A tracked robot's road wheels hang in pairs, with one coil spring between the two arms of a pair. Design the arm itself. Datum: its pivot; u points toward the wheel, v up, in mm.

- Pivot: a steel tube, 32 outside, fixed in the arm.
- Wheel: a steel stub with a 19.8 spigot, fixed at (74.5, -63).
- Spring: 47 outside, wire 7, lying level at v 70. Its end rests on the arm at u 37, and it runs toward -u. The arm must keep it from slipping off.
- Travel: 12 degrees, wheel upward, ended both ways by a fixed 14 mm pin that stands at (45, 15) at rest.
- The opposite arm mirrors this one about u -28.
- Room across: 17 mm from the pin's collar to the wheel's drums. The wheel's middle is 82 mm from that collar.
- Load: 1,050 N upward at the wheel, half the robot's weight.
- Mud and water; forty a year, for both hands.

Everything the arm has to do lies in one plane, so it is a flat bell crank, laser-cut from 12 mm S355, which also welds well to tube and stub. Being flat, it can be turned over, and one shape serves left, right, front and rear.

The pivot hole is 32.3 mm and the stub's is 20 mm. A tongue 8 mm long and 29 mm wide at its root enters the spring, whose inside is 33 mm. The edge on both sides of it is the spring's seat.

The stop is a curved window, 14.6 mm wide, round the fixed pin. Its ends limit the swing to 12 degrees, so no separate stops are needed.

The wheel's middle lies 74 mm outside the plate's, so 1,050 N bends it sideways with 78 N m. If the 30 mm of metal left beside the stub's hole took it all, that would be about 110 MPa, against 355.

CAD program (CadQuery, mm):

```python
"""Wheel arm. A bell crank about its origin: the wheel below, the spring's tongue above, a window for the stop pin between"""

from math import atan2, cos, hypot, radians, sin
import cadquery as cq

belt_t = 16
rib_h = 6
wheel_r = 65
axle_z = wheel_r + belt_t + rib_h
wheel_pitch = 205
pivot_gap, pivot_z = 28, 150
arm_t = 12
arm_swing = 12
spring_len, spring_d, spring_wire, spring_rise = 130, 47, 7, 70
stop_at, stop_d = (45, 15), 14


def polar(r, a):
    return r * cos(a), r * sin(a)


arm_reach = (wheel_pitch / 2 - pivot_gap, axle_z - pivot_z)
spring_seat = spring_len / 2 - pivot_gap
seat_half, spring_tongue = spring_d / 2 + 2, spring_d / 2 - spring_wire - 2

# (u, v) or (u, v, corner radius)
u, v = spring_seat, spring_rise
shape = [(-25, -15, 14), (70, -92, 16), (102, -66, 16), (66, 30, 20), (u + 22, v + seat_half, 6), (u, v + seat_half, 2), (u, v + spring_tongue), (u - 8, v + spring_tongue - 4, 2),
         (u - 8, v - spring_tongue + 4, 2), (u, v - spring_tongue), (u, v - seat_half - 4, 3), (-25, 20, 14)]
reach, angle = hypot(*stop_at), atan2(stop_at[1], stop_at[0])

arm = cq.Workplane("XY").polyline([p[:2] for p in shape]).close().extrude(arm_t)
for p in shape:
    if len(p) > 2:
        arm = arm.edges(cq.selectors.NearestToPointSelector((p[0], p[1], arm_t / 2))).fillet(p[2])

arm = arm.moveTo(0, 0).circle(32.3 / 2).cutBlind(arm_t)
arm = arm.moveTo(*arm_reach).circle(20 / 2).cutBlind(arm_t)

start, end = angle - radians(arm_swing - 0.3), angle - radians(0.3)
middle = (start + end) / 2
inner, outer = reach - (stop_d + 0.6) / 2, reach + (stop_d + 0.6) / 2
sweep_of_pin = (
    cq.Workplane("XY")
    .moveTo(*polar(outer, start))
    .threePointArc(polar(outer, middle), polar(outer, end))
    .tangentArcPoint(polar(inner, end), relative=False)
    .threePointArc(polar(inner, middle), polar(inner, start))
    .tangentArcPoint(polar(outer, start), relative=False)
    .close()
    .extrude(arm_t)
)

result = arm.cut(sweep_of_pin)
```
